This is the wheel-side half of a split gear housing that swings as a robot's left wheel arm. Datum: axle centre on the joint plane; x forward, y up, depth toward the wheel, mm.

- Axle: 4 mm, 70 rpm, at worst 16 N on this side; its gear reaches radius 15, and its hub depth 1.8
- Fixed 2 mm pin at (19.2,0), ending at depth 5.6; its gear has radius 10.2
- Worm: radius 4.2, axis y 13.2, x 14 to 28
- Motor: 24 across, x 31 to 58, same axis; 25 mm sensor board at x 68; wires leave upward
- Arm pivot: 3 mm pin at (62,-7); a fixed cheek starts at depth 8.5
- Screws, 2.3 mm, into the other half: (-14.7,14.2), (45,29.7), (45,-3.3)
- The other half has a 1 mm high lip, 0.95 thick, round the gear room, from behind the axle forward to x 19
- Wheel: 52 across, inner face at depth 8, recessed 2.2

The arm stops upward, when level, on a rib above x 7 that ends at y 20.4, depth 2 to 7, and after dropping 7.4 degrees on a floor 13 below the level axle. That floor is open from x -19.5 to 31.5, where the gear room hangs through. Hair and dust are everywhere. 100,000 a year.

The axle turns slowly under 16 N at most, so the housing can be its own bearing. Moulded acetal does that with a little grease: 16 N over a 4 x 7.5 mm bore is about 0.5 N/mm².

The gear room is 5 mm deep, which leaves 0.8 mm beside the worm, behind a 2 mm wall. The axle's boss starts at depth 2, 0.2 mm from the gear's hub, and runs out to 9.5, into the wheel's recess, where hair finds it harder to enter. The pin sits in a blind seat that goes to depth 6.1, with 0.9 mm of wall behind it. A 2 x 16 pin to ISO 2338 may be 16.5 long, and the seats in the two halves leave 16.6. With this one at depth 5.7 they would leave 16.2, and a long pin would hold the joint 0.3 mm open.

A step 1.1 mm deep takes the other half's lip, so as far forward as that runs, dust has no straight path through the joint. The step's outline gives the lip 0.15 mm of play all round, and its front end lies at x 19.4, 0.2 mm clear of the lip's. Only that end is set forward: with the whole outline 0.2 mm further forward, the step would overlap the lip by 0.05 mm behind the axle and at the rear corner of the worm's room. The motor lies in a half-round cradle with a window above for its wires. The pivot lug ends at depth 8.3, 0.2 mm from the cheek. A short tail behind the axle lands on the floor at the end of the drop. Everything opens along the axle, so the mould needs no slides.

The model, in FreeCAD:

```python
"""Left outer case. The joint is on z = 0, and depth runs toward -Z."""

import math
import FreeCAD as App
import Part
from FreeCAD import Vector

WALL, THIN = 2, 1.5
DRAFT, RIB_DRAFT, WINDOW_DRAFT = 1, 0.6, 3  # the last where steel shuts on steel
CORNER_R = WALL / 2
THIN_CORNER_R = THIN / 2
FLOOR_Z = 13
CLEAR = 2.6
WHEEL_D = 52
WORM_MODULE = 0.6
WORM_D = 7.2
WORM_TEETH = 32
FINAL_MODULE = 0.8
PINION_TEETH = 12
AXLE_TEETH = 36
IDLER_X = FINAL_MODULE * (PINION_TEETH + AXLE_TEETH) / 2
MOTOR_Y = (WORM_MODULE * WORM_TEETH + WORM_D) / 2
MOTOR_D = 24
MOTOR_L = 27
MOTOR_X = 31
MOTOR_BOSS_D = 6.2
ENCODER_X = 68.2
ENCODER_D = 25
POD_END = 71.5
CASE_OUT = 5  # depth of the gear room
CASE_SCREWS = [(-14.7, 14.2), (45, MOTOR_Y + 16.5), (45, MOTOR_Y - 16.5)]
AXLE_D = 4
PIVOT = (62, -7)
PIVOT_D = 3
LUG_D = 7.2
ARM_DROP = 7.4
TAIL_X = -24
EYE_X = 10
EYE_T = 3
PIVOT_Z = WHEEL_D / 2 + PIVOT[1]
WIRE_CLIP_IN = 6.5
BOARD_T = 1.6


def polar(r, angle, about=(0, 0)):
    return about[0] + r * math.cos(math.radians(angle)), about[1] + r * math.sin(math.radians(angle))


def poly(*corners):
    """A polygon; a corner (x, y, r) is rounded."""
    points = [Vector(c[0], c[1], 0) for c in corners]
    stops = []
    for i, c in enumerate(corners):
        p = points[i]
        if len(c) == 3:
            u = (points[i - 1] - p).normalize()
            v = (points[(i + 1) % len(points)] - p).normalize()
            half_angle = u.getAngle(v) / 2
            reach = c[2] / math.tan(half_angle)
            middle = (u + v).normalize() * (c[2] / math.sin(half_angle) - c[2])
            stops.append([p + u * reach, p + middle, p + v * reach])
        else:
            stops.append([p])
    edges = []
    for stop, following in zip(stops, stops[1:] + stops[:1]):
        if len(stop) == 3:
            edges.append(Part.Arc(*stop).toShape())
        edges.append(Part.makeLine(stop[-1], following[0]))
    return Part.Face(Part.Wire(edges))


# An outline is a list of arcs (centre, radius, from angle, to angle), counterclockwise, with
# straight lines between them. An inside corner is an arc of radius 0 that turns back.


def link(a, ra, b, rb):
    """Two circles and the tangents between them."""
    way = math.degrees(math.atan2(b[1] - a[1], b[0] - a[0]))
    spread = math.degrees(math.acos((ra - rb) / math.dist(a, b)))
    return [(a, ra, way + spread, way + 360 - spread), (b, rb, way - spread, way + spread)]


def on_arc(centre, r, angle, z):
    return Vector(*polar(r, angle, centre), z)


def outline_face(outline, z, inset=0):
    edges = []
    for (c, r, start, end), (c2, r2, start2, _) in zip(outline, outline[1:] + outline[:1]):
        r, r2 = r - inset, r2 - inset
        last, following = on_arc(c, r, end, z), on_arc(c2, r2, start2, z)
        if abs(r) > 1e-6:
            edges.append(Part.Arc(on_arc(c, r, start, z), on_arc(c, r, (start + end) / 2, z), last).toShape())
        if last.distanceToPoint(following) > 1e-6:
            edges.append(Part.makeLine(last, following))
    return Part.Face(Part.Wire(edges))


def wall_section(z0, z1, draft, r):
    """The wall's (inset, z) points: the ends of its slant, then the middle and end of its rounding."""
    slope = math.radians(draft)
    if not r:
        return [(0, z0), ((z1 - z0) * math.tan(slope), z1)]
    centre = (z1 - z0 - r) * math.tan(slope) + r / math.cos(slope)
    turns = (slope, (slope + math.pi / 2) / 2, math.pi / 2)
    return [(0, z0)] + [(centre - r * math.cos(t), z1 - r + r * math.sin(t)) for t in turns]


def wall_edges(section, centre, radius, angle):
    """The wall's section, stood up at an angle of an arc of the outline."""
    points = [on_arc(centre, radius - inset, angle, z) for inset, z in section]
    edges = [Part.makeLine(points[0], points[1])]
    if len(points) == 4:
        edges.append(Part.Arc(*points[1:]).toShape())
    return edges


def prism(outline, z0, z1, draft=DRAFT, r=0):
    """The outline at z0, drawn to z1 and narrowing on the way by the draft; r rounds its edge at z1."""
    base = outline_face(outline, z0)
    if not draft:
        return base.extrude(Vector(0, 0, z1 - z0))
    section = wall_section(z0, z1, draft, r)
    faces = [base, outline_face(outline, z1, section[-1][0])]
    for (c, rc, start, end), (c2, rc2, start2, _) in zip(outline, outline[1:] + outline[:1]):
        axis = Vector(0, 0, 1 if end > start else -1)
        for edge in wall_edges(section, c, rc, start):
            faces += edge.revolve(Vector(c[0], c[1], 0), axis, abs(end - start)).Faces
        run = on_arc(c2, rc2, start2, z0) - on_arc(c, rc, end, z0)
        if run.Length > 1e-6:
            for edge in wall_edges(section, c, rc, end):
                faces += edge.extrude(run).Faces
    body = Part.Solid(Part.Shell(faces))
    if body.Volume < 0:
        body.reverse()
    return Part.Solid(Part.Shell(body.Faces))


def turned(*profile, at=(0, 0)):
    """A solid of revolution about Z, from (radius, z) corners."""
    points = [Vector(r, 0, z) for r, z in profile]
    face = Part.Face(Part.makePolygon(points + points[:1]))
    return face.revolve(Vector(0, 0, 0), Vector(0, 0, 1), 360).translated(Vector(at[0], at[1], 0))


def boss(d, z0, z1, at=(0, 0), draft=DRAFT):
    """A round boss that rises from z0 and is d across at its tip."""
    return turned((0, z0), (d / 2 + abs(z1 - z0) * math.tan(math.radians(draft)), z0), (d / 2, z1), (0, z1), at=at)


def hole(d, z0, z1, at=(0, 0), draft=0, lead=0):
    """A hole with its mouth, and its lead-in, at z0."""
    mouth = [(d / 2 + lead, z0), (d / 2, z0 + math.copysign(lead, z1 - z0))] if lead else [(d / 2, z0)]
    return turned((0, z0), *mouth, (d / 2 - abs(z1 - z0) * math.tan(math.radians(draft)), z1), (0, z1), at=at)


def crossing(a, ra, k, rk, flat, side):
    """Where circle a meets the rounded corner k, or the flat next to it: the angles of both normals."""
    if math.dist(polar(rk, flat, k), a) > ra:
        nx, ny = polar(1, flat)
        away = rk + (k[0] - a[0]) * nx + (k[1] - a[1]) * ny
        return flat - side * math.degrees(math.acos(away / ra)), flat
    d = math.dist(a, k)
    on_a = math.degrees(math.atan2(k[1] - a[1], k[0] - a[0]))
    on_a += side * math.degrees(math.acos((ra ** 2 + d ** 2 - rk ** 2) / (2 * ra * d)))
    x, y = polar(ra, on_a, a)
    return on_a, math.degrees(math.atan2(y - k[1], x - k[0]))


def gear_room(by=0):
    """Side view of the room for the worm and the gears."""
    a, ra, b, rb = (0, 0), 15.9 + by, (IDLER_X, 0), 10.9 + by
    spread = math.degrees(math.acos((ra - rb) / IDLER_X))
    # The worm's room is a rectangle with rounded corners
    corner = 2 + by
    x, y = MOTOR_X / 2 - 0.2, MOTOR_Y - 0.3
    dx, dy = (MOTOR_X - 3) / 2 - 2, 11 / 2 - 2
    a_from, left = crossing(a, ra, (x - dx, y + dy), corner, 180, 1)
    b_to, low = crossing(b, rb, (x + dx, y - dy), corner, -90, -1)
    return [
        (a, ra, a_from, 360 - spread),
        (b, rb, -spread, b_to),
        (polar(rb, b_to, b), 0, b_to, low),
        ((x + dx, y - dy), corner, low, 0),
        ((x + dx, y + dy), corner, 0, 90),
        ((x - dx, y + dy), corner, 90, left),
        (polar(ra, a_from, a), 0, left, a_from),
    ]


def about_motor(*profile):
    """Half a solid of revolution about the wheel motor's axis, from (radius, x) corners."""
    face = poly(*[(x, r, *rounding) for r, x, *rounding in profile])
    return face.revolve(Vector(0, 0, 0), Vector(1, 0, 0), 180).translated(Vector(0, MOTOR_Y, 0))


def pod_room():
    """Motor cradle, tail stop, encoder room and the groove of the encoder board."""
    r, tail, board = MOTOR_D / 2, MOTOR_X + MOTOR_L, ENCODER_D / 2 + 0.1
    return about_motor(
        (0, MOTOR_X - 3), (MOTOR_BOSS_D / 2 + 0.05, MOTOR_X - 3), (MOTOR_BOSS_D / 2 + 0.05, MOTOR_X - 0.2), (r, MOTOR_X - 0.02, 0.7),
        (r, tail + 0.05, 0.4), (r - 1.5, tail + 0.1), (r - 1.5, tail + 1.3), (r - 0.2, tail + 1.4, THIN_CORNER_R), (r - 0.2, ENCODER_X - 0.1), (board, ENCODER_X - 0.07),
        (board, ENCODER_X + BOARD_T + 0.07), (r - 1, ENCODER_X + BOARD_T + 0.1), (r - 1, POD_END + 2), (0, POD_END + 2))


def lead_window():
    """The opening over the motor's tags, which also keys the encoder board."""
    x, y = MOTOR_X + MOTOR_L + 3.6, MOTOR_Y + 14.5
    wires = []
    for z in (0, WIRE_CLIP_IN):
        inset = z * math.tan(math.radians(WINDOW_DRAFT))
        w, h = 17 / 2 - inset, 12 / 2 - inset
        wires.append(Part.makePolygon([
            Vector(x - w, y - h, z), Vector(x + w, y - h, z), Vector(x + w, y + h, z),
            Vector(x - w, y + h, z), Vector(x - w, y - h, z)]))
    return Part.makeLoft(wires, True, True)


def pivot_lug():
    """Side view of the pivot's lug, with a neck that runs up into the motor's pod."""
    r, neck = LUG_D / 2, 3 / 2
    spread = math.degrees(math.acos(neck / r))
    return [
        (PIVOT, r, 180 - spread, 360 + spread),
        (polar(r, spread, PIVOT), 0, spread, 0),
        ((PIVOT[0], PIVOT[1] + 10), neck, 0, 180),
        (polar(r, 180 - spread, PIVOT), 0, 180, 180 - spread),
    ]


def tail_radius():
    """The arm's tail lands on the chassis at the end of the drop."""
    drop = math.radians(ARM_DROP)
    return PIVOT_Z + (TAIL_X - PIVOT[0]) * math.sin(drop) - PIVOT[1] * math.cos(drop) - FLOOR_Z


# The half is built with its joint on z = 0 and its back toward +Z
depth = CASE_OUT
r = MOTOR_D / 2 + WALL
thrust = 2
lug_z = EYE_X - EYE_T / 2 - 0.2

half = prism(gear_room(WALL), 0, depth + WALL, r=WALL)
pads = [about_motor((0, MOTOR_X - 2.1), (r, MOTOR_X - 1.7), (r, POD_END - 0.4), (0, POD_END))]
for at, to in zip(CASE_SCREWS, ((0, 0), (CASE_SCREWS[1][0], MOTOR_Y), (CASE_SCREWS[2][0], MOTOR_Y))):
    way = math.degrees(math.atan2(to[1] - at[1], to[0] - at[0]))
    pads.append(prism(link(at, 2.9, polar(5, way, at), 2.8), 0, WALL))
# The pivot's lug under the motor, and the tail
pads.append(prism(pivot_lug(), 0, lug_z, RIB_DRAFT))
pads.append(prism(link((TAIL_X, 0), tail_radius(), (-16, 1), tail_radius()), 0, 3, 0))
pads.append(boss(8, depth + WALL, depth + WALL + 2.5))
for pad in pads:
    half = half.fuse(pad)

half = half.cut(prism(gear_room(), 0, depth, r=CORNER_R))
half = half.cut(pod_room())
half = half.cut(lead_window())

# Bearings of the axle and seats of the idler's pin, which may be 16.5 long
half = half.fuse(boss(7.4, depth, thrust))
half = half.fuse(boss(4.8, depth, 2, (IDLER_X, 0)))
half = half.cut(hole(AXLE_D + 0.32, thrust, 10, draft=RIB_DRAFT, lead=0.3))
half = half.cut(hole(2.03, 1, 6.1, (IDLER_X, 0)))

# The joint is lapped round the gears; the step runs on past the lip's front end
past = 0.2
lap = prism(gear_room(1.1), 0, 1.1, 0).common(Part.makeBox(60, 60, 1.1, Vector(IDLER_X - 60 + past, -30, 0)))
half = half.cut(lap)
for at in CASE_SCREWS:
    half = half.cut(hole(CLEAR, 0, WALL, at))
half = half.cut(hole(PIVOT_D + 0.1, lug_z, 0, PIVOT, lead=0.3))
half = half.removeSplitter()

result = half.mirror(Vector(0, 0, 0), Vector(0, 0, 1))
Part.show(result)
```
